On each side of a forklift's mast, a hydraulic cylinder tilts it. Design the ear that brings the cylinder's force into the mast rail; 240 a year.

Positions are ahead of the drive axle, above the floor and out from the truck's middle.

- Rail: its flat outer face is 375 out and runs from 160 to 319 ahead.
- Cylinder pin: 35 mm in diameter, across the truck, at 224 ahead and height 758. Its inner end is 386 out, with a 2 mm chamfer.
- Cylinder eye: 36 wide, centred 438 out. A thinner second ear beyond it holds the pin's outer end. It has no other support than a short bridge to your ear, at height 803 to 828. Behind the eye, from 60 off the pin's centre, the rod's head is round and 46 thick.
- A 12.7 mm strap round the mast's back ends at 150 ahead, from height 816 to 922, and should be joined to the ear.

The cylinder pushes with up to 100 kN and pulls with 75 kN, many times an hour. The pin must line up with the outer ear.

All of the cylinder's force ends up in this ear, since the outer one hangs on it. The force also acts 63 mm off the rail: 100 kN x 63 mm = 6.3 kN m. So the ear is a 38.1 mm plate of S355, plasma-cut and welded flat against the rail.

That thickness brings its outer face to 413 mm, about 7 mm from the cylinder's eye, but only 2 mm from the thicker rod head behind it. A 6 mm spacer ring on the pin, between ear and eye, must keep the eye from sliding inward until the head rubs. The outline is 143 mm long and 225 mm high, which gives a long weld round the foot. The straight rear edge at 150 mm meets the strap's end, so the two are welded together. The other corners are rounded.

At least 37 mm of metal surrounds the 35 mm hole. The pin fills only 25 mm of the hole's length at full diameter, but even the full 100 kN would press on it with only 114 MPa. Welding pulls thick plates out of line, so the hole is drilled together with the outer ear's, after welding.

The part in FreeCAD (millimetres):

```python
"""Inner ear, as on the left: x is ahead of the drive axle, y out from the rail's outer face, z above the floor."""

import FreeCAD as App
import Part
from FreeCAD import Vector
from math import sin, tan

T38 = 38.1
LEFT = Vector(0, 1, 0)

PIN_D = 35
TILT_EYE = (224, 758)


def outline(points):
    """A face across y through (x, z) or (x, z, corner radius)."""
    corners, count = [], len(points)
    for k, p in enumerate(points):
        here = Vector(p[0], 0, p[1])
        if len(p) < 3 or not p[2]:
            corners.append((here, None, here))
            continue
        before, after = points[k - 1], points[(k + 1) % count]
        back = (Vector(before[0], 0, before[1]) - here).normalize()
        ahead = (Vector(after[0], 0, after[1]) - here).normalize()
        half = back.getAngle(ahead) / 2
        reach = p[2] / tan(half)
        middle = here + (back + ahead).normalize() * (p[2] / sin(half) - p[2])
        corners.append((here + back * reach, middle, here + ahead * reach))
    edges = []
    for k, (start, middle, end) in enumerate(corners):
        if middle is not None:
            edges.append(Part.Arc(start, middle, end).toShape())
        following = corners[(k + 1) % count][0]
        if (following - end).Length > 1e-6:
            edges.append(Part.LineSegment(end, following).toShape())
    return Part.Face(Part.Wire(edges))


ear = outline([(150, 735, 20), (225, 695, 30), (294, 715, 15), (280, 850, 40), (225, 920, 50), (150, 922)]).extrude(LEFT * T38)
pin_hole = Part.makeCylinder(PIN_D / 2, T38 + 2, Vector(TILT_EYE[0], -1, TILT_EYE[1]), LEFT)

result = ear.cut(pin_hole)
Part.show(result)
```
